Each pick-up of a measuring instrument plugs in with three round pins, and every pin needs a contact that survives repeated swaps.

Measured forward from the holder's rear face, in mm:
- Pin: Ø0.8, gold-plated, on the slot's axis, entering from the front; its tip stops at 5.0.
- Slot in the plastic holder: 1.8 high throughout; 1.0 wide from 0 to 1.0, 1.35 wide to 2.5, then 1.55 wide to its front end at 8.3. The contact can only be put in from the front.
- A fine lead is soldered on behind the rear face, where 5 is free.
- It must press on the pin from both sides with at least 0.2 N, and stay put when the pin is pulled out.
- Signals of 10 mA at most, at 20 kHz. Indoor workshop air.
- 9,000 a year, three to an instrument.

Two leaves that pinch the pin balance each other, so the contact doesn't push the pin sideways. I stamp a strip of phosphor bronze, 0.2 mm thick and 0.9 mm wide, and fold it into a hairpin; gold plating keeps the small signals clean.

The leaves run straight for 3.6 mm, then close at 6.5° over 4.0 mm and flare at 20° to catch the pin. Free, they stand about 0.45 mm apart. The 0.8 mm pin opens each by 0.17 mm. A longer arm, closing at 5.5° over 4.7 mm, would open as far. Clamped at its bend, it would give 1.9 N/mm, so about 0.3 N a side. But only the barbs hold the shank, 5.1 mm behind that arm's point of contact, and it turns there. With EI = 66 N mm², the longer leaf would yield 5.1³ / (3 × 66) = 0.67 mm/N, and the 2.9 mm of shank behind the barbs, partly held by the fold, would add 5.1² × 2.9 / (3.4 × 66) = 0.34 mm/N. That would leave about 0.17 N a side, short of the 0.2 N.

On the 4.0 mm arm the pin presses only 4.4 mm ahead of the barbs. A leaf then yields 4.4³ / (3 × 66) + 4.4² × 2.9 / (3.4 × 66) = 0.68 mm/N, for about 0.25 N. The pin's tip reaches 1.3 mm past the point of contact, and the mouth is 0.97 mm wide; the same slant over 4.7 mm would narrow it to 0.81 mm, too little to catch a 0.8 mm pin surely. Even if the root were clamped, the stress there would be 0.53 × 4.0 / 0.006 = 350 MPa, which spring-temper strip stands.

The strip widens to 1.3 mm from 2.3 mm ahead of the fold. These shoulders land on the slot's 1.0 mm step and set the depth. Barbs widen to 1.45 mm in the 1.35 mm slot and hold when a pin is withdrawn. The fold stands out behind the holder, ready for its lead.

CAD program (build123d, mm):

```python
"""Socket contact. A strip folded to two leaves, which close on the pin and flare to take it. It is pressed in up to its shoulders, and its barbs keep it there; the lead is soldered to the fold. The back of the fold is at x = 0 and the leaves run forward toward -x; the holder's rear face is at x = -1.3."""

import math
from build123d import *

KEEP = Mode.INTERSECT
SIDES = (-1, 1)


def sin(degrees):
    return math.sin(math.radians(degrees))


def cos(degrees):
    return math.cos(math.radians(degrees))


TUBE_X = (-7.5, 31.5)
SPIGOT_X = (TUBE_X[1], 41.5)
CONTACT_X, CONTACT_SPAN, CONTACT_W, CONTACT_T, CONTACT_R = (SPIGOT_X[1] + 0.2, 51.3), 1.75, 0.9, 0.2, 0.5
CONTACT_RUNS = ((3.6, 0), (4, -6.5), (0.75, 20))  # length and slant of a leaf's shank, arm and mouth when free; the pin opens each by 0.17, against about 0.25 N
CONTACT_LUG = ((2.3, 1.3), (2.8, 1.3), (3.4, 1.45))  # from the fold, and width: shoulder, foot and tip of the barbs on each shank

leaf = [(-CONTACT_T / 2, (CONTACT_SPAN - CONTACT_T) / 2)]
for run, slant in CONTACT_RUNS:
    leaf.append((leaf[-1][0] - run * cos(slant), leaf[-1][1] + run * sin(slant)))
with BuildPart() as contact:
    with BuildSketch():
        with BuildLine():
            FilletPolyline(*reversed(leaf), *[(x, -y) for x, y in leaf], radius=CONTACT_R)
        trace(line_width=CONTACT_T)
    extrude(amount=CONTACT_W, both=True)
    with BuildSketch(Plane.XZ):
        Rectangle(2 * (CONTACT_X[1] - CONTACT_X[0]), CONTACT_W)
        Polygon(*[(-back, side * wide / 2) for side in SIDES for back, wide in CONTACT_LUG[::side]], align=None)
    extrude(amount=CONTACT_SPAN, both=True, mode=KEEP)

result = contact.part
```
